In the robot's neck, one drive nods the head and another tilts it sideways. This part links their outputs. Datum is the point where the two axes cross; x is to the robot's left, y to the rear, z up.

The nodding drive's output faces left at x = 30, centred on the x axis. The tilting drive's output faces forward at y = 33, centred on the y axis. Both have a 10 mm pilot, four M2.5 threads on a 15 mm circle at 45 degrees, and a 2 mm dowel on that circle: 7.5 mm below the axis on the first, 7.5 above on the second.

The nodding drive's housing is 48 mm across and lies along x, so its back is at y = 24. Part and screw heads must pass behind it.

Each drive peaks at 7 N m. The head weighs 2.4 kg. 100 a year.

Between the housing's back and the tilting output there are 9 mm. A 6 mm plate and 2.5 mm cap heads use 8.5, so 6 mm is the thickness, and I use it for both legs.

The part is an angle: one leg lies on the left output, the other on the rear one, and they meet at the corner. Each is 26 mm high with a rounded end of 13 mm radius, which leaves about 4 mm outside the screw holes.

Each drive twists the leg that lies on the other drive's output: 7,000 / (0.28 × 26 × 6²) = 27 MPa of shear. That is little for 7075-T6, and a stiff yoke keeps the head from trembling when it stops. I mill it in one piece, so that both pilot bores stay square to each other with no joint to adjust.

The part in CadQuery (millimetres):

```python
"""Neck yoke. The brief's datum, where the two axes cross, lies here at (0, 12, 1424)."""

import cadquery as cq

NECK_Y, NECK_Z = 12, 1424
LEAD_IN = 0.5
NECK_PLATE_X = 24
YOKE, YOKE_Y = 6, NECK_Y + 33
YOKE_R = 13

# the module's output
FLANGE_Z = 6  # the output's face
PILOT_D = 10
OUT_D, COUNT, CLEAR = 15, 4, 2.9
DOWEL = 2


def output_holes(body, plane):
    """In a bracket that is screwed to a module's output: pilot, bolt circle and dowel hole."""
    face = cq.Workplane(plane)
    return (
        body.copyWorkplane(face)
        .pushPoints([(0, 0)])
        .cskHole(PILOT_D, PILOT_D + 2 * LEAD_IN, 90)
        .copyWorkplane(face)
        .pushPoints([(OUT_D / 2, 0)])
        .hole(DOWEL + 0.05)
        .copyWorkplane(face)
        .polarArray(OUT_D / 2, 180 / COUNT, 360, COUNT)
        .hole(CLEAR)
    )


x = NECK_PLATE_X + FLANGE_Z
NECK_PITCH = cq.Plane(origin=(x, NECK_Y, NECK_Z), xDir=(0, 0, -1), normal=(-1, 0, 0))
NECK_ROLL = cq.Plane(origin=(0, YOKE_Y, NECK_Z), xDir=(0, 0, 1), normal=(0, 1, 0))

side = (
    cq.Workplane("YZ", origin=(x, 0, 0))
    .moveTo(YOKE_Y, NECK_Z - YOKE_R)
    .lineTo(YOKE_Y, NECK_Z + YOKE_R)
    .lineTo(NECK_Y, NECK_Z + YOKE_R)
    .threePointArc((NECK_Y - YOKE_R, NECK_Z), (NECK_Y, NECK_Z - YOKE_R))
    .close()
    .extrude(YOKE)
)
back = (
    cq.Workplane("XZ", origin=(0, YOKE_Y, 0))
    .moveTo(x, NECK_Z - YOKE_R)
    .lineTo(x, NECK_Z + YOKE_R)
    .lineTo(0, NECK_Z + YOKE_R)
    .threePointArc((-YOKE_R, NECK_Z), (0, NECK_Z - YOKE_R))
    .close()
    .extrude(YOKE)
)

yoke = side.union(back)
yoke = output_holes(yoke, NECK_PITCH)
yoke = output_holes(yoke, NECK_ROLL)

result = yoke
```
